To take the lid off a grill, the owner draws two hinge pins by hand. Design the pin; 60,000 are needed a year.
- It passes through two fixed cheeks, 19.4 mm over their outsides and 1.5 mm thick, and between them the moving half, 14 mm wide with 1.2 mm cheeks. All holes are 4.2 mm.
- One end must not pull through. The other is secured by an R-clip of 1 mm wire that fingers can remove.
- A push on the open lid loads each pin with 230 N, square to its axis.
- It stays outdoors, with fat and heat, and must still turn and draw out after years.

This is a small clevis pin in stainless 304, so that it doesn't rust into its holes. Cold heading from wire makes it quickly and with hardly any waste; the cross hole is drilled afterwards.

The shank is 4 mm, 0.2 mm under the holes. Each side carries 115 N over a lever of about 2.6 mm between the middles of the cheeks: 0.29 Nm on a 4 mm round is 47 MPa, which is easy for the steel.

The head is 7 mm across and 1.6 mm thick, with its edge rounded for the fingers. The 1.3 mm hole for the clip lies 20.6 mm from the head, which leaves 0.7 mm of end play so that the hinge doesn't bind. Another 3.5 mm of shank follows, with a 0.8 mm chamfer that finds its way through the four holes.

The part in OpenSCAD (millimetres):

```openscad
// Hinge pin.

$fn = 96;

HINGE_PIN_D = 4;
TUB_LEAF_W = 19.4;

// a clevis pin
PIN_HOLE_AT = TUB_LEAF_W + 1.2;
PIN_HOLE = 1.3;
PIN_TIP = 3.5;
PIN_HEAD = [7, 1.6];  // diameter, height
HEAD_FILLET = 0.5;
TIP_CHAMFER = 0.8;

eps = 0.01;

module head() {
    r = PIN_HEAD[0] / 2 - HEAD_FILLET;
    z = PIN_HEAD[1] - HEAD_FILLET;
    rotate_extrude()
        polygon(concat(
            [[0, 0], [PIN_HEAD[0] / 2, 0]],
            [for (a = [0 : 5 : 90]) [r + HEAD_FILLET * cos(a), z + HEAD_FILLET * sin(a)]],
            [[0, PIN_HEAD[1]]]
        ));
}

module shank() {
    r = HINGE_PIN_D / 2;
    tip = -(PIN_HOLE_AT + PIN_TIP);
    rotate_extrude()
        polygon([
            [0, tip],
            [r - TIP_CHAMFER, tip],
            [r, tip + TIP_CHAMFER],
            [r, eps],
            [0, eps]
        ]);
}

module hole() {
    translate([0, 0, -PIN_HOLE_AT])
        rotate([0, 90, 0])
            cylinder(h = 2 * HINGE_PIN_D, d = PIN_HOLE, center = true);
}

difference() {
    union() {
        head();
        shank();
    }
    hole();
}
```
